Design the pinion that takes 2 N m from a small planetary gearmotor to the output wheel of a hand therapy machine. All distances run from the gearhead's mounting face. The motor shaft is 4 mm across and ends at 14 mm; from 4.4 mm on it has a flat, and is 3.5 mm over it. The wheel has 38 teeth of module 0.7, shifted by −0.3, which lie from 14.75 to 19.75 mm, and its axis is 17.85 mm away. A fixed bush of 6 mm bore starts at 21.5 mm and is 3 mm long; it is there to spare the gearhead's own bearing. The motion is slow, greased and reversing, for hours a day. Yearly need: 500.

The centre distance leaves 13 teeth. So few would be undercut, so they are shifted by +0.3 to match the wheel. At 4.55 mm radius, 2 N m makes 440 N. Over 5 mm of contact and module 0.7 that is 126 MPa, or roughly 380 MPa at the root once tooth form is counted. Case-hardened 16MnCr5 carries this and resists wear.

The teeth lie beyond the end of the motor shaft, so the pinion is a sleeve 19.7 mm long. It grips the shaft with a D-shaped bore 10 mm deep, and the 0.02 mm of play is filled with retaining compound. Past the bore the hole opens to 4.2 mm, which lets the broach run out.

The teeth are 7 mm wide and overlap the wheel on both sides. The 7.5 mm shank is smaller than their root circle, so the hob runs clear. At the far end a ground journal, 5.96 mm across, runs in the bush. It stands close to the mesh and takes most of the side load.

The model, in build123d:

```python
"""Motor pinion. z = 0 is its end toward the gearhead, 4.5 mm from the mounting face (PLATE_Y); z points away from the gearhead."""

import math
from build123d import *

MODULE, BACKLASH, SHIFT = 0.7, 0.025, 0.3
Z_MOTOR = 13
JOURNAL_D = 6
RUN = 0.04
LEAD_IN = 0.3
MOTOR_SHAFT = 4
MOTOR_FLAT = 3.5
MOTOR_SHAFT_L = 14
PLATE_Y = 36.5
PLATE_T = 6.5
CHAMBER = 15
FRAME_Y = PLATE_Y + PLATE_T + CHAMBER
BUSH_L = 3
PINION_FACE, PINION_SHANK_D, PINION_Y, PINION_GAP, PINION_RELIEF = 7, 7.5, 41, 0.3, 4.2
DOWN = (Align.CENTER, Align.CENTER, Align.MAX)
FLIP = Rot(180, 0, 0)


def polar(radius, angle):
    return radius * math.cos(math.radians(angle)), radius * math.sin(math.radians(angle))


def tan(angle):
    return math.tan(math.radians(angle))


def face_up(edges):
    face = Face(Wire(edges))
    return face if face.normal_at().Z > 0 else -face


def teeth(count, shift=0, backlash=BACKLASH):
    """Outline of a 20 degree involute spur gear, with a tooth on +x."""
    pitch = count * MODULE / 2
    base, tip, root = pitch * math.cos(math.radians(20)), pitch + (1 + shift) * MODULE, pitch - (1.25 - shift) * MODULE
    involute = lambda r: math.sqrt((r / base) ** 2 - 1) - math.acos(base / r)
    thick = MODULE * (math.pi / 2 + 2 * shift * tan(20)) - backlash
    half = lambda r: math.degrees(thick / 2 / pitch + involute(pitch) - involute(max(r, base)))
    foot, edges = max(base, root), []
    for k in range(count):
        at, step = k * 360 / count, 360 / count
        for side in (-1, 1):
            edges.append(Edge.make_three_point_arc(*(polar(r, at + side * half(r)) for r in (foot, (foot + tip) / 2, tip))))
            if foot > root:
                edges.append(Edge.make_line(polar(root, at + side * half(root)), polar(foot, at + side * half(root))))
        edges.append(Edge.make_three_point_arc(*(polar(tip, at + side * half(tip)) for side in (-1, 0, 1))))
        edges.append(Edge.make_three_point_arc(*(polar(root, at + a) for a in (half(root), step / 2, step - half(root)))))
    return face_up(edges)


def bore(diameter, depth, lead_in=0.0):
    """A flat-bottomed hole down from the present locations."""
    Cylinder(diameter / 2, depth, align=DOWN, mode=Mode.SUBTRACT)
    if lead_in:
        Cone(diameter / 2, diameter / 2 + lead_in, lead_in, align=DOWN, mode=Mode.SUBTRACT)


def from_below(z, points):
    return Locations(*(Pos(x, y, z) * FLIP for x, y in points))


def turned(profile):
    """Adds the solid of revolution of (radius, z) corners."""
    revolve(Plane.XZ * face_up(Wire.make_polygon(profile).edges()), axis=Axis.Z)


JOURNAL = (JOURNAL_D - RUN) / 2


def journal_end(z):
    """Corners of a journal that stands on a shoulder at z, up to the axis."""
    return [(JOURNAL, z), (JOURNAL, z + BUSH_L - LEAD_IN), (JOURNAL - LEAD_IN, z + BUSH_L), (0, z + BUSH_L)]


PINION_TOP, PINION_SEAT = FRAME_Y - PINION_GAP - PINION_Y, PLATE_Y + MOTOR_SHAFT_L + 0.5 - PINION_Y
PINION_SHANK, D_PLAY = PINION_TOP - PINION_FACE, 0.02  # the play is filled with retaining compound


def d_section(play=0.0):
    """The gearhead's shaft, with its flat toward +x."""
    with BuildSketch() as section:
        Circle(MOTOR_SHAFT / 2 + play)
        with Locations((MOTOR_FLAT + play, 0)):
            Rectangle(MOTOR_SHAFT, 2 * MOTOR_SHAFT, mode=Mode.SUBTRACT)
    return section.sketch


with BuildPart() as pinion:
    extrude(teeth(Z_MOTOR, SHIFT).moved(Pos(0, 0, PINION_SHANK)), amount=PINION_FACE)
    turned([(0, 0), (PINION_SHANK_D / 2, 0), (PINION_SHANK_D / 2, PINION_TOP), *journal_end(PINION_TOP)])
    extrude(d_section(D_PLAY), amount=PINION_SEAT, mode=Mode.SUBTRACT)
    with from_below(0, [(0, 0)]):
        bore(2 * MOTOR_FLAT - MOTOR_SHAFT, PINION_SEAT, 2 * LEAD_IN + MOTOR_SHAFT - MOTOR_FLAT)
    with Locations((0, 0, PINION_TOP + BUSH_L)):
        bore(PINION_RELIEF, PINION_TOP + BUSH_L - PINION_SEAT)

result = pinion.part
```
